- Purpose: pass the pull of one M16 screw to a sprocket hub, and so draw the hub onto the tapered shaft of a wheel motor.
- The screw goes into the shaft's end and is tightened to 110 kN. Under its head lies a lock washer, 17 × 25.4 mm.
- The hub has a recess 56 mm in diameter and 54 deep. In its floor is the taper's mouth, 36.6 mm across, with a keyway 12 mm wide that reaches 23.8 mm from the axis. The shaft ends 2 mm below the floor, and must never touch this part.
- The screw is 50 mm long; the shaft has 36 mm of thread.
- Stock plates in the shop: 9.5, 12.7, 15.9 and 19.1 mm.
- Outdoors, wet. 60 a year.

This is a thick ring that bridges a hole, so its thickness is the only real question. The lock washer presses at a radius of about 10.6 mm and the hub supports it at about 22.7. The ring is twisted by 110 kN × 12.05 mm / 2π = 211 N m. Averaged over an 18.5 mm wide section, that gives 271 MPa at 15.88 mm. At 12.7 mm it would be 424, above the yield of S355, and the ring would settle. So 15.88 is used.

The outside is 54, which drops into the 56 recess and leaves about 1,170 mm² on its floor beside the keyway: 94 MPa. The bore is 17 for the M16. The screw still has about 29 mm in the shaft.

Both outlines are laser cut. Tumbling takes off the burr, which would otherwise settle under load, and zinc keeps rust away.

The model, in CadQuery:

```python
"""Hub washer."""

import cadquery as cq

T16 = 15.88


def ring(bore, outside, length):
    return cq.Workplane("XY").circle(outside / 2).circle(bore / 2).extrude(length)


def make_hub_washer():
    return ring(17, 54, T16)


result = make_hub_washer()
```
